If a dust bag tears in the emptying station, grit must not reach the suction motor below it. We need a last barrier on the floor of the bag chamber.

There is a square frame on that floor, 83 mm inside with corner radii of 4.5 mm, and 3 mm high. Within it, 37 holes of 5 mm, all inside a 49 mm circle, lead the air down to the motor. The bag rests on ribs 5 mm high around the frame, so the barrier must stay under that height.

Air comes from above, at up to 20 kPa of suction when something is blocked. The barrier should hardly slow clean air. Owners will pull it out by hand to rinse it and push it back, with no tools and no loose fixings. One per station, 60,000 a year.

Open-cell foam lets air through in every direction, so air can also enter between and beside the 37 holes. It does not get far sideways in a 3 mm sheet on a closed floor: 3 mm outside the holes, the inflow is down to about a fifth. Of the square's 6,870 mm², a circle of about 54 mm, or 2,290 mm², therefore does nearly all the work. That is still three times the 726 mm² of holes, which keeps the air slower where it enters. The foam further out is little help once the middle is dirty, so the middle is what owners must rinse clean.

A flat sheet needs no mould. It is die-cut, 84 mm square with 5 mm corners. That is 1 mm more than the frame, so its edges press lightly against the frame. This holds it in place and closes the gap round it, and a finger can still lift it out for rinsing.

It is 3 mm thick, level with the frame and 2 mm clear of the bag. Over a 5 mm hole, 20 kPa pulls with only 0.4 N, so the foam needs no grid beneath it.

The part in build123d (millimetres):

```python
"""Outlet filter."""

from build123d import *

DRAFT = 0.6  # degrees, on every wall along a pull


def poly(*points):
    face = Face(Wire.make_polygon(points))
    return face if face.normal_at().Z > 0 else Face(Wire.make_polygon(points[::-1]))


def rect(x0, x1, y0, y1, r=0):
    face = poly((x0, y0), (x1, y0), (x1, y1), (x0, y1))
    return face.fillet_2d(r, face.vertices()) if r else face


def tile(width, height, at=(0, 0), r=0):
    return rect(at[0] - width / 2, at[0] + width / 2, at[1] - height / 2, at[1] + height / 2, r)


def prism(outline, z0, z1, draft=DRAFT, plane=Plane.XY):
    """An extrusion that has its outline's size at z0 and leans in toward z1."""
    face = outline.faces()[0]
    solid = Solid.extrude(face.moved(Location((0, 0, z0))), (0, 0, z1 - z0))
    if draft:
        sides = [f for f in solid.faces() if abs(f.normal_at().Z) < 1e-6]
        solid = solid.draft(sides, Plane(origin=(0, 0, z0), z_dir=(0, 0, z1 - z0)), draft)
    return solid.moved(plane.location)


def pad(outlines, z0, z1, draft=DRAFT, plane=Plane.XY, mode=Mode.ADD):
    """Extrudes one outline, or a list of them, onto the piece."""
    outlines = outlines if isinstance(outlines, list) else [outlines]
    add([prism(face, z0, z1, draft, plane) for outline in outlines for face in outline.faces()], mode=mode)


with BuildPart() as foam:
    pad(tile(84, 84, r=5), 0, 3, 0)

result = foam.part
```
